Below a rotating rack of test tubes, something has to catch at least 0.8 L of spilled buffer or solvent, turn with the rack's hub, and lift off by hand for rinsing. Heights are from the hub's ring-shaped seat, 62 to 76 mm in diameter. Above the seat rises a 62 mm pilot with one flat 29 mm from the axis; the drive pin is opposite the flat. The rack's underside is at +3.5 mm, and its four 8 mm feet, at 121.5 mm radius, reach down to −20 mm. The instrument's top and the collars on it reach up to −27 mm, and a fixed post socket comes within 141 mm of the axis. A mark at 9° past the pin must show how the rack goes on. Yearly need: 300. No budget for an injection mould.

Polypropylene resists the liquids, and vacuum forming needs only a simple hollow tool. The centre and the rim are routed afterwards.

The tray is 278 mm across, which leaves 2 mm to the post socket. Its floor hangs 24 mm below the seat; with a 2.8 mm wall the rack's feet clear it by 1.2 mm. About 473 cm² of mean area and 20.2 mm of depth, up to the notch in the rim, hold 0.95 L. The walls lean outward so that the tray leaves the tool, and a step halfway up stiffens the rim.

The middle rises to the hub's seat, where it is 2.4 mm thick and stands that much above the rim. An overfull tray therefore spills outward, away from the hub. The hole follows the pilot and its flat with 0.3 mm of play a side: the tray drops on by hand and is carried round by the flat. A notch in the rim, 8 mm wide and 1 mm deep, is the mark.

The part in build123d (millimetres):

```python
"""Spill tray. The underside of its floor is on z = 0 and the hub's seat at z = 24; TRAY_BOTTOM is the floor's height above the bench."""

import math
from build123d import *

HUB_PILOT_D = 62
HUB_FLAT = 29  # from the axis; turns the tray
MARK_ANGLE = 9  # from the pin; the rack drops home when its notches stand over the tray's
MARK_W = 8
MARK_DEPTH = (1, 2)  # in the tray's rim and in the rack's plates
TRAY_D = 278
TRAY_BOTTOM = 144
TRAY_H = 24
TRAY_BAND = 12
TRAY_BAND_DRAFT = 0.7
TRAY_WALL_R = (130, 133)  # at the floor and under the step
TRAY_T = 2.8
TRAY_SEAT_T = 2.4  # faced; it stands above the rim, so a full tray spills outward
TRAY_PLAY = 0.3  # a side, on the hub
TRAY_HOLE_R = 5  # in the corners at the flat
TRAY_BOSS_R = (42, 50)  # at its top and at the floor
ROW_ANGLE = 44
TRAY_SEAT_Z = TRAY_BOTTOM + TRAY_H


def polar(radius, angle):
    return radius * math.cos(math.radians(angle)), radius * math.sin(math.radians(angle))


def tray_underside(margin=4):
    """Half the section of all that lies under and round the tray; enlarged by polypropylene's shrinkage, some 1.5 to 2%, it is also the forming tool."""
    boss, step, rim = TRAY_SEAT_Z - TRAY_BOTTOM, TRAY_H - TRAY_BAND, TRAY_D / 2
    lip = (rim + TRAY_BAND_DRAFT * margin / TRAY_BAND, TRAY_H + margin)
    bends = {(rim - TRAY_BAND_DRAFT, step): 1.5, (TRAY_WALL_R[1], step): 1.5, (TRAY_WALL_R[0], 0): 4, (TRAY_BOSS_R[1], 0): 5, (TRAY_BOSS_R[0], boss): 4}
    with BuildSketch(mode=Mode.PRIVATE) as section:
        Polygon((0, -margin), (rim + 2 * margin, -margin), (rim + 2 * margin, lip[1]), lip, *bends, (0, boss), align=None)
        for corner, radius in bends.items():
            fillet(section.vertices().sort_by_distance((*corner, 0))[0], radius)
    return section.sketch


def tray_hole():
    """Drops over the hub's pilot and its flat."""
    with BuildSketch(mode=Mode.PRIVATE) as hole:
        Circle(HUB_PILOT_D / 2 + TRAY_PLAY)
        with PolarLocations(HUB_FLAT + TRAY_PLAY, 1, ROW_ANGLE + 180):
            Rectangle(HUB_PILOT_D, HUB_PILOT_D, align=(Align.MIN, Align.CENTER), mode=Mode.SUBTRACT)
        fillet(hole.vertices().sort_by_distance((*polar(-HUB_FLAT, ROW_ANGLE), 0))[:2], TRAY_HOLE_R)
    return hole.sketch


underside, reach, top = tray_underside(), TRAY_D / 2 + 1, TRAY_H + TRAY_SEAT_T
with BuildPart() as tray:
    with BuildSketch(Plane.XZ):
        add(underside)
        offset(amount=TRAY_T)
        add(underside, mode=Mode.SUBTRACT)
        Polygon((0, 0), (reach, 0), (reach, TRAY_H), (TRAY_D / 4, TRAY_H), (TRAY_D / 4, top), (0, top), align=None, mode=Mode.INTERSECT)
    revolve(axis=Axis.Z)
    extrude(tray_hole(), amount=top, dir=(0, 0, 1), mode=Mode.SUBTRACT)
    with Locations(Rot(0, 0, ROW_ANGLE + MARK_ANGLE) * Pos(TRAY_D / 2, 0, TRAY_H)):
        Box(4 * TRAY_T, MARK_W, 2 * MARK_DEPTH[0], mode=Mode.SUBTRACT)

result = tray.part
```
